Cover the end of a linear slide's carriage, 2,000 pieces a year. Count x from the carriage's middle and heights from the bed.

The carriage is 104 wide and 85 high and ends at x = 45. Two steel bars, y ±36.5 to ±47.5, run on to x = 58 and stay visible. Between them an aluminium cover, 82.3 high from x = 32, ends at x = 58 with M3 threads at y ±28, height 79.5. Under the cap a thin steel strip comes down to the slide's top, at height 65. An 8 mm roller holds it there, turning in two ball bearings of 7 mm outside diameter and 3 wide, at x = 93, height 69.1, inner faces at y ±36.7. The cap must carry those bearings. It moves at 3.5 m/s just above the slide, and must stay short of a hard stop at x = 108.5. Loads: a hand, and the strip's light spring.

A thin shell with lugs inside suits moulding, here in ABS.

It narrows and slopes down to a nose at x = 107.5, 1 mm short of the stop. The rim is at height 66, 1 mm above the slide. The outside has 1° of draft and the inside 3°, so the side walls grow from 1.7 mm at the rim to 2.3 under the roof.

Two lugs, 2 mm thick, carry the roller. Each bearing snaps up into a round seat through a throat 0.2 mm narrower on each side, so roller and bearings go in without screws, before the cap is fitted.

A tongue 2 mm thick lies over the aluminium cover, between the bars. Two M3 screws go in from the nose end, through raised ribs with 5.8 mm holes, and bear on an inner bulkhead 1.8 mm thick. A 1 mm fillet strengthens that bulkhead's root.

The part in build123d (millimetres):

```python
"""Carriage cap. x counts from the carriage's middle, z from the body's base."""

import math
from build123d import *

BODY_H = 65
TABLE_Z, TABLE_Y, WING_Z = 85, 52, 66
SLIDER_X = 45
EAR_X = 58
EAR_Y = 47.5
BAR_Y = 36.5
SEAT_Z = 76.5
ROW_Y = 41
LOCK_Z = 79.5
TOP_Z = 84.5
TOP_X = 32
CAP_WALL, CAP_PLAY, CAP_BREAK_X, NOSE_X, NOSE_Y, NOSE_Z, NOSE_R = 2, 0.2, 61.5, 107.5, 42, 73.5, 4
RIB_Y, RIB_W, RIB_END, RIB_NOSE, CAP_EDGE = 28, 12, 103, (98, 4), 0.8
KEY_HOLE, LUG_X, LUG_T, LUG_BARB, LUG_FLARE = 5.8, 88, 2, 0.2, 0.3  # the outer roller's bearings snap into two lugs
DRAFT = 1
SHUT_DRAFT = 3
CAP_ROOT = CAP_WALL / 2
BULKHEAD_X = EAR_X + CAP_WALL - 0.1
ROLLER_D = 8
ROLLER_BEARING = (3, 7, 3)
LUG_Y = 36.7
STRIP_T = 0.1
LAY_X, LAY_Z = 93, BODY_H + STRIP_T + ROLLER_D / 2  # outer rollers
CLEARANCE = {3: 3.4, 4: 4.5, 5: 5.5, 6: 6.6}
DOWN = (Align.CENTER, Align.CENTER, Align.MAX)


def facing(normal, points):
    """Places on a face whose outward normal is given."""
    return Locations(*[Plane(origin=p, z_dir=normal).location for p in points])


def span(x, y, z, mode=Mode.ADD):
    """A block between the given limits."""
    with Locations((min(x), min(y), min(z))):
        Box(abs(x[1] - x[0]), abs(y[1] - y[0]), abs(z[1] - z[0]), align=Align.MIN, mode=mode)


def both(half):
    """A closed outline from its right half."""
    return [*half, *[(-u, v) for u, v in reversed(half) if u]]


def cap_form(inset, rear, lean=DRAFT):
    """The wedge of a carriage cap with its two ribs, set in by inset, from x = rear to the nose; its sides have that inset at half their height."""
    taper = math.atan2(TABLE_Y - NOSE_Y, NOSE_X - CAP_BREAK_X)
    slope = math.atan2(TOP_Z - NOSE_Z, NOSE_X - CAP_BREAK_X)
    top, rib_top = TOP_Z - inset, RIB_NOSE[0] - inset / 2
    rim = inset - (top - WING_Z) / 2 * math.tan(math.radians(lean - DRAFT))
    nose, knee, brow = NOSE_X - rim, CAP_BREAK_X - rim * math.tan(taper / 2), CAP_BREAK_X - inset * math.tan(slope / 2)
    wide, narrow = TABLE_Y - rim, TABLE_Y - rim - (nose - knee) * math.tan(taper)
    with BuildPart() as form:
        with BuildSketch(Plane.XY.offset(WING_Z)) as plan:
            Polygon((rear, -wide), (knee, -wide), (nose, -narrow), (nose, narrow), (knee, wide), (rear, wide), align=None)
            fillet(plan.vertices().group_by(Axis.X)[-1], NOSE_R - rim)
        extrude(amount=top - WING_Z, taper=lean)
        with BuildSketch(Plane.XZ):
            Polygon((brow, top), (NOSE_X + 1, top - (NOSE_X + 1 - brow) * math.tan(slope)), (NOSE_X + 1, top + 1), (brow, top + 1), align=None)
        extrude(amount=TABLE_Y, both=True, mode=Mode.SUBTRACT)
        fillet([e for e in form.edges() if e.bounding_box().min.Z > WING_Z + 1 and abs(e.center().Y) > 1 or e.center().X > nose - 1 and e.center().Z > WING_Z + 4.5], CAP_EDGE)
        with BuildSketch(Plane.XY.offset(NOSE_Z - CAP_WALL)):
            with Locations(*[(CAP_BREAK_X - 1, s * RIB_Y) for s in (-1, 1)]):
                Rectangle(RIB_END - inset - CAP_BREAK_X + 1, RIB_W - 2 * inset + 0.4, align=(Align.MIN, Align.CENTER))
        extrude(amount=top - NOSE_Z + CAP_WALL, taper=DRAFT)
        with BuildSketch(Plane.XZ):
            Polygon((rib_top, top), (RIB_END + 1, top - RIB_NOSE[1] * (RIB_END + 1 - rib_top) / (RIB_END - RIB_NOSE[0])), (RIB_END + 1, top + 1), (rib_top, top + 1), align=None)
        extrude(amount=TABLE_Y, both=True, mode=Mode.SUBTRACT)
    return form.part


def cap_room():
    """The inside of a carriage cap, run on past its open end."""
    return cap_form(CAP_WALL, TOP_X - 5, SHUT_DRAFT)


def cap_pins():
    """The ways for the two screws and their key, through the ribs."""
    with BuildPart() as pins:
        with facing((1, 0, 0), [(NOSE_X + 10, s * RIB_Y, LOCK_Z) for s in (-1, 1)]):
            Cylinder(KEY_HOLE / 2, NOSE_X + 10 - BULKHEAD_X, align=DOWN)
            Cylinder(CLEARANCE[3] / 2, NOSE_X + 11 - EAR_X, align=DOWN)
    return pins.part


roof, seat = TOP_Z - CAP_WALL, ROLLER_BEARING[1] / 2
with BuildPart() as ribs:  # the bulkhead that the screws bear on, and the lugs for the roller's bearings
    with BuildSketch(Plane.XY.offset(SEAT_Z)):
        with Locations((EAR_X + CAP_WALL / 2, 0)):
            Rectangle(CAP_WALL - 0.2, 2 * BAR_Y)
    extrude(amount=roof - SEAT_Z + 0.5, taper=-DRAFT)
    span((EAR_X - CAP_WALL, BULKHEAD_X + CAP_WALL), (-ROW_Y, ROW_Y), (roof, TOP_Z))
    fillet(ribs.faces().filter_by(Plane.XY).sort_by(Axis.Z)[1].inner_wires()[0].edges(), CAP_ROOT)
    with BuildSketch(Plane.XY.offset(WING_Z)):
        with Locations(*[(LUG_X, s * (LUG_Y + LUG_T / 2)) for s in (-1, 1)]):
            Rectangle(NOSE_X - LUG_X, LUG_T, align=(Align.MIN, Align.CENTER))
    extrude(amount=roof - WING_Z, taper=-DRAFT)
    with BuildSketch(Plane.XZ):  # a flared mouth and a throat below each seat
        with Locations((LAY_X, LAY_Z)):
            Circle(seat)
            Polygon(*both([(seat + LUG_FLARE, WING_Z - LAY_Z), (seat - LUG_BARB, -math.sqrt(seat ** 2 - (seat - LUG_BARB) ** 2)), (0, 0)]), align=None)
    extrude(amount=TABLE_Y, both=True, mode=Mode.SUBTRACT)
with BuildPart() as room:
    add(cap_room())
    add(ribs.part, mode=Mode.SUBTRACT)
with BuildPart() as cap:
    add(cap_form(0, SLIDER_X + CAP_PLAY))
    add(room.part, mode=Mode.SUBTRACT)
    span((TOP_X + CAP_PLAY, EAR_X), (CAP_PLAY - BAR_Y, BAR_Y - CAP_PLAY), (roof, TOP_Z))  # the tongue between the bars
    for s in (-1, 1):
        span((TOP_X, EAR_X + CAP_PLAY / 2), (s * (BAR_Y - CAP_PLAY), s * (EAR_Y + CAP_PLAY)), (SEAT_Z - 1, TABLE_Z), Mode.SUBTRACT)
    add(cap_pins(), mode=Mode.SUBTRACT)

result = cap.part
```
